We need a threaded neck for the filling openings of a 30 litre spray tank. The tank is rotationally moulded HDPE with a 3 mm wall. Each neck sits on a flat face with an 82 mm hole cut in it, and the joint must stay tight for the tank's life.

The cap has an internal M90 x 3 thread, 15 mm long. Its skirt reaches 17.5 mm below the neck's rim when closed and must not touch the tank. A flat foam gasket, 76 mm inside and 85.5 mm outside, seals on the rim.

The cap is turned by hand, several times an hour in the season. Liquid is poured or pumped in, so keep the way as wide as the gasket allows. 600 a year.

Only HDPE welds well to an HDPE tank, and a weld needs no seal that could age. The neck is therefore turned from HDPE tube and spin welded on. A thread formed in the rotational mould would be too uneven for a cap used this often.

A spigot 81.7 mm across and 3 mm long centres the neck in the 82 mm hole and ends flush with the tank's inside. The shoulder from there out to 90 mm is the weld face, about 4 mm wide all round.

The neck stands 22 mm high, which leaves 4.5 mm under the cap's skirt. The bore is 76 mm, the same as the gasket's. A 1 mm chamfer leads the cap on and still leaves a flat rim out to 88 mm, wider than the gasket.

The part in CadQuery (millimetres):

```python
"""Filler neck."""

import cadquery as cq

TANK_WALL = 3
NECK_D = 90
NECK_H = 22
NECK_BORE = 76
NECK_HOLE = 82


def turned(profile):
    """Revolves (diameter, height) points about the Z axis."""
    return (
        cq.Workplane("XZ")
        .polyline([(d / 2, z) for d, z in profile])
        .close()
        .revolve(360, (0, 0, 0), (0, 1, 0))
    )


d = NECK_D
height = NECK_H
bore = NECK_BORE
hole = NECK_HOLE

result = turned([
    (bore, -TANK_WALL),
    (hole - 0.3, -TANK_WALL),
    (hole - 0.3, 0),
    (d, 0),
    (d, height - 1),
    (d - 2, height),
    (bore, height),
])
```
